- People near a humanoid robot must see from the front that it is switched on. Four white LEDs in the head do that, and this part turns them into one even upright bar of light.
- It shows through a slot in the face shell, 7.2 mm wide and 30.2 mm high, with round ends. The shell is 2 mm thick and curves along the slot with a radius of 80 mm.
- The LEDs' board stands parallel to the slot, 12.5 mm behind the shell's outer surface at mid-height. The LEDs need at least 3 mm before the board.
- No load. Indoor use.
- One in each robot, 20 robots a year.

Four bare LEDs behind a slot would show as four dots. Opal acrylic scatters their light, and a thick piece mixes it better than a thin one. At 8 mm thick the guide fills most of the depth behind the shell and still leaves 4.5 mm to the board.

It has the same outline all the way through, 7 × 30 mm with ends of 3.5 mm radius, so a laser cuts it from sheet in one pass. That leaves 0.1 mm all round in the slot, for the glue that holds it.

The front stays flat. Over its 30 mm the shell falls back by 15² / (2 × 80) = 1.4 mm, so a guide that is flush in the middle stands out by that much at each end. Shaping the front to the curve would take a second operation, and the raised ends only make the bar easier to see from above and below.

The part in build123d (millimetres):

```python
"""Light guide. It faces -y, with its back on y = 0; its middle stands LIGHT_Z above the origin."""

import math
from functools import cache
from build123d import *

LIGHT_Z = 155
LIGHT = (7, 30)
X, Y, Z = Vector(1, 0, 0), Vector(0, 1, 0), Vector(0, 0, 1)
SKETCH_PLANES = {"x": (Plane.YZ, X), "y": (Plane.XZ, Y), "z": (Plane.XY, Z)}


def point(place, *p):
    return (place * Pos(*p)).position


def direction(place, v):
    return point(place, Vector(v)) - place.position


def face_of(runs):
    """A face from (start, middle, end) arcs, joined by straight lines."""
    edges = []
    for (a, middle, b), following in zip(runs, runs[1:] + runs[:1]):
        if (a - b).length > 1e-6:
            edges.append(Edge.make_three_point_arc(a, middle, b))
        if (following[0] - b).length > 1e-6:
            edges.append(Edge.make_line(b, following[0]))
    face = Face(Wire(edges))
    return Sketch([face if face.normal_at().Z > 0 else -face])


def wrap(*circles):
    """The outline of a band drawn anticlockwise round (x, y, radius) circles; a negative radius is a hollow."""
    normals = [math.atan2(b[1] - a[1], b[0] - a[0]) - math.acos((a[2] - b[2]) / math.dist(a[:2], b[:2])) for a, b in zip(circles, circles[1:] + circles[:1])]
    runs = []
    for (x, y, r), before, after in zip(circles, normals[-1:] + normals, normals):
        sweep = (after - before) % math.tau if r >= 0 else -((before - after) % math.tau)
        runs.append(tuple(Vector(x + r * math.cos(before + sweep * t), y + r * math.sin(before + sweep * t)) for t in (0, 0.5, 1)))
    return face_of(runs)


def pad(axis, a, b, sketch, mode=Mode.ADD, at=Location()):
    """Extrudes a sketch along an axis from a to b. Its coordinates are the other two, in the order x, y, z."""
    plane, way = SKETCH_PLANES[axis]
    return extrude(at * Pos(way * min(a, b)) * plane.location * sketch, abs(b - a), dir=direction(at, way), mode=mode)


def light_outline(more=0):
    wide, high = LIGHT
    return wrap((0, LIGHT_Z - (high - wide) / 2, wide / 2 + more), (0, LIGHT_Z + (high - wide) / 2, wide / 2 + more))


@cache
def make_light_guide():
    with BuildPart() as part:
        pad("y", -8, 0, light_outline())
    return part.part


result = make_light_guide()
```
